- Cross wall in the open steel tub of a tracked mower. It ties the two side walls together just behind the pivots of the front lift, and closes off the electrics.
- Datum: top of the tub's floor, on the machine's middle plane.
- Tub: 3 mm mild steel, 394 mm wide inside, walls 135 mm high, with 3 mm inside radius where floor meets wall. The tub is welded and coated as one assembly.
- Two lift levers swing through the wall's plane. They take up 14.5 mm each side of the middle and cross the plane from 105 mm above the floor upward.
- Three leads (7, 7 and 4 mm) pass 110 mm left of the middle, 97 mm up, in a rubber grommet that needs a 20 mm hole.
- Camera frame: a threaded boss sits in a 14.3 mm hole through each side wall, 86 mm above the floor and centred on this wall's rear face. The bosses go in after this wall, and end flush inside the tub.
- Load: each pivot, about 40 mm ahead, pulls along its side wall with up to 2 kN over a bump.
- Wet grass, dust, vibration.
- 200 a year.

The wall only has to keep two sheets upright and parallel, so a flat plate is enough. I cut it by laser from 3 mm S235, the tub's own thickness, which suits fillet welds along floor and sides, and it is coated with the chassis. The side welds are left out from 76 to 96 mm above the floor, so that no bead runs into the holes for the camera frame's bosses.

The plate fills the full 394 × 135 mm. Its two lower corners are cut off by 4 mm so that they clear the tub's 3 mm bend radius.

The levers need an opening from the top edge. I make it 52 mm wide, which leaves 11.5 mm beside each lever, and take it down to 82 mm above the floor, 23 mm below the point where they cross. The plate stays whole below that, so it still ties the walls across the full width. The notch has 8 mm radii at its foot to avoid sharp corners under vibration. The grommet gets its 20 mm hole in the left half.

The part in build123d (millimetres):

```python
"""Bulkhead.

x points left from the machine's middle plane, y up from the ground, z forward; the top of the tub's floor lies at y = 93.
"""

from build123d import *

TUB_T = 3
TUB_HALF = 200
TUB_FLOOR = 90
TUB_TOP = 228
TUB_IN, FLOOR_TOP = TUB_HALF - TUB_T, TUB_FLOOR + TUB_T
HARNESS_HOLE = 20
BULKHEAD_CABLE = (110, 190)


def flat(corners, plane=Plane.XY):
    """A sketch through corners (x, y); a third number rounds that corner."""
    with BuildSketch() as sketch:
        Polygon(*[c[:2] for c in corners], align=None)
        for x, y, r in (c for c in corners if len(c) > 2):
            fillet(sketch.vertices().sort_by_distance((x, y, 0))[0], r)
    face = sketch.sketch.face()
    return plane * (face if face.normal_at().Z > 0 else -face)


def end_wall_outline(notch=()):
    c = TUB_T + 1
    return [(-TUB_IN, TUB_TOP), (-TUB_IN, FLOOR_TOP + c), (c - TUB_IN, FLOOR_TOP), (TUB_IN - c, FLOOR_TOP), (TUB_IN, FLOOR_TOP + c), (TUB_IN, TUB_TOP), *notch]


with BuildPart() as wall:
    extrude(flat(end_wall_outline([(26, TUB_TOP, 5), (26, 175, 8), (-26, 175, 8), (-26, TUB_TOP, 5)])), amount=TUB_T)  # the notch clears the lift lever
    with Locations(BULKHEAD_CABLE):
        Hole(HARNESS_HOLE / 2)

result = wall.part
```
